A roller on a brake lever presses this plunger down onto a spring. Heights are from the roller's contact point at rest. The roller is 18 mm in diameter with 10.8 mm of bearing width, and wanders 1.5 mm either side of the axis. The plunger slides in a greased 18 mm aluminium bore, from -21 to -36, and must stop on the bore's upper end after 13 mm. Its lower end pushes a flat steel seat at -37, which is 4 mm thick with a 14 mm hole that it has to centre, as it does the 14 mm hole in the rubber below. A rubber boot grips it with a bead 3 mm high and 17.6 mm in bore, centred at -4. The force is 2.4 kN at full braking, and 3.7 kN at the roller when a driver stamps on the pedal. The boot keeps most water out. Each valve has one; 40,000 valves a year.

Line contact under the roller sets the material. At 3.7 kN on 10.8 mm the pressure is about 1,170 MPa, so I use 16MnCr5, case-hardened and ground on top and shank. Cold heading gives the stepped shape with little waste at this volume. Zinc plating, followed by baking, protects it from damp.

The shank is 17.94 mm in the 18 mm bore. The head is 24 mm across and 8 mm high, so its underside starts 13 mm above the guide and ends the stroke there. Under it a relief 2 mm wide lets the grinding wheel run out.

A turned neck, 19 mm in diameter and 3 mm wide, holds the boot's bead, which stretches 8% to fit. At the bottom a 13.8 mm pilot, 6 mm long, passes through the 4 mm seat and 2 mm into the rubber, so one feature centres both. Its end is chamfered by 1 mm to find the holes.

The model, in CadQuery:

```python
"""Plunger."""

import cadquery as cq

SKIRT_Z = 6  # names ending in _Z are heights above the floor under the valve
LOWER_H, UPPER_H, PAD_H = 85, 63, 26
JOINT_Z = SKIRT_Z + LOWER_H
TOP_Z = JOINT_Z + UPPER_H
DECK_Z = TOP_Z + PAD_H
PRIMARY_DISC = (-9, -5)
RUBBER_H = 26
SEAT_T = 4
PILOT_D = 14
PIVOT_H = 47
ROLLER = (39, -2)
ROLLER_D = 18
PLUNGER_D = 18
PLUNGER_PLAY = 0.06
PLUNGER_HEAD_D = 24
PLUNGER_HEAD = 8
NECK_D, NECK_W, PILOT_L, PILOT_PLAY, RELIEF_D, RELIEF_W = 19, 3, 6, 0.2, 17.2, 2
PLUNGER_TOP = PIVOT_H + ROLLER[1] - ROLLER_D / 2
RUBBER_Z = TOP_Z + PRIMARY_DISC[1]
PLUNGER_L = DECK_Z + PLUNGER_TOP - RUBBER_Z - RUBBER_H - SEAT_T


def plunger_outline():
    """The plunger before it is grooved."""
    r, head, pilot, end = (PLUNGER_D - PLUNGER_PLAY) / 2, PLUNGER_HEAD_D / 2, (PILOT_D - PILOT_PLAY) / 2, -PLUNGER_L - PILOT_L
    return [(0, 0), (head - 0.5, 0), (head, -0.5), (head, -PLUNGER_HEAD), (r, -PLUNGER_HEAD), (r, 0.5 - PLUNGER_L),
            (r - 0.5, -PLUNGER_L), (pilot, -PLUNGER_L), (pilot, end + 1), (pilot - 1, end), (0, end)]


def make_disc(outer, inner, thickness, z):
    """A ring standing on height z."""
    return cq.Workplane("XY", origin=(0, 0, z)).circle(outer / 2).circle(inner / 2).extrude(thickness)


plunger = (
    cq.Workplane("XZ")
    .polyline(plunger_outline())
    .close()
    .revolve(360, (0, 0, 0), (0, 1, 0))
    # neck for the boot
    .cut(make_disc(PLUNGER_HEAD_D, NECK_D, NECK_W, -(PLUNGER_HEAD + NECK_W) / 2))
    # relief for the grinding wheel
    .cut(make_disc(PLUNGER_HEAD_D, RELIEF_D, RELIEF_W, -PLUNGER_HEAD - RELIEF_W))
)

result = plunger
```
